The milling head of our machining centre needs a cover for its front and the forward half of its sides. Datum is the spindle axis, y to the rear, z up from the spindle's gauge plane.

The machinery inside reaches x ±110 and y −104. Two upright posts offer flat faces at x ±138.5, from y 22 to 123 and z 275 to 1085. Rear side covers begin at y 70.5. A separate roof lies at z 1093 and falls by 45 over its front 45 mm, ending at y −132; it will be welded in. On the right a lamp stands out between y 0 and 120, up to z 234. On the left keep inside x −148, where the tool changer's cam box stands; its arm parks just beyond x −150. The cover starts at z 110 and rides with the head, in coolant spray. 30 a year.

One sheet can wrap the front and both sides, so there is no seam where the coolant hits. I use 1.52 mm DC01, laser cut flat and folded along four lines, then powder coated once the roof is welded in.

The sides lie at x ±140, directly on the posts, and end at y 69.5, which leaves 1 mm to the rear covers. The front lies at y −135. Between them I fold 45° faces instead of square corners. They stiffen a sheet almost a metre tall and leave a flat front of only 190. Their top edges slope from z 1095 down to 1050, so the hood follows the falling roof to be welded in.

A notch in the right side, up to z 265, clears the lamp. Five 5.5 holes down each side, at y 45, take M5 screws into the posts. With these ten screws out, hood and roof lift off together.

CAD program (FreeCAD, mm):

```python
"""Head hood."""

import math
import FreeCAD as App
import Part
from FreeCAD import Vector

THIN = 1.52
CLEAR = {3: 3.4, 4: 4.5, 5: 5.5, 6: 6.6, 8: 9, 10: 11, 12: 13.5, 16: 17.5}  # ISO 273 medium
COVER_HALF, COVER_FRONT, COVER_CHAMFER, COVER_Z, COVER_SEAM = 140, -135, 45, (110, 1095), 70
NOTCH = [(-85, 105), (-45, 265), (75, 265), (175, 105)]
COVER_SCREW_YS = (45, 100)
COVER_SCREW_ZS = (300, 390, 630, 850, 1060)
RIGHT = Vector(1, 0, 0)
UP = Vector(0, 0, 1)


def holes(points, way, d, depth):
    return [Part.makeCylinder(d / 2, depth, p, way) for p in points]


def polygon(points):
    return Part.Face(Part.makePolygon([*points, points[0]]))


def bend_radius(t, length):
    """One thickness; two from 3 mm, and long bends in thin sheet take a wider die."""
    return t * (2 if t > 3 else 1 if length < 1500 else 2.5)


def fold(points, t, spans):
    """Sheet bent to the left along a line of points, its thickness on the left.
    spans: how far it reaches along z; a pair for each point."""
    r, corners = bend_radius(t, spans[0][1] - spans[0][0]), [Vector(x, y, 0) for x, y in points]
    ways = [(b - a).normalize() for a, b in zip(corners, corners[1:])]
    lefts = [Vector(-w.y, w.x, 0) for w in ways]
    starts, ends, solids = corners[:-1], corners[1:], []
    for k in range(1, len(ways)):
        turn = ways[k - 1].getAngle(ways[k])
        radius = r + t
        setback = radius * math.tan(turn / 2)
        ends[k - 1], starts[k] = corners[k] - ways[k - 1] * setback, corners[k] + ways[k] * setback
        a, b, (low, high) = ends[k - 1], ends[k - 1] + lefts[k - 1] * t, spans[k]
        section = polygon([a + UP * low, b + UP * low, b + UP * high, a + UP * high])
        centre = a + lefts[k - 1] * radius
        solids.append(section.revolve(centre, UP, math.degrees(turn)))
    for a, b, left, near, far in zip(starts, ends, lefts, spans, spans[1:]):
        flat = polygon([a + UP * near[0], b + UP * far[0], b + UP * far[1], a + UP * near[1]])
        solids.append(flat.extrude(left * t))
    return solids[0].multiFuse(solids[1:]).removeSplitter()


def make_head_hood():
    (low, top), half, front, c = COVER_Z, COVER_HALF, COVER_FRONT, COVER_CHAMFER
    hood = fold([(-half, COVER_SEAM - 0.5), (-half, front + c), (c - half, front), (half - c, front), (half, front + c), (half, COVER_SEAM - 0.5)], THIN,
                [(low, top), (low, top), (low, top - c), (low, top - c), (low, top), (low, top)])
    notch = polygon([Vector(half - 5, y, z) for y, z in NOTCH]).extrude(RIGHT * 10)
    hood = hood.cut(notch)
    for hole in holes([Vector(-half - 1, COVER_SCREW_YS[0], z) for z in COVER_SCREW_ZS], RIGHT, CLEAR[5], 2 * half + 2):
        hood = hood.cut(hole)
    return hood


result = make_head_hood()
Part.show(result)
```
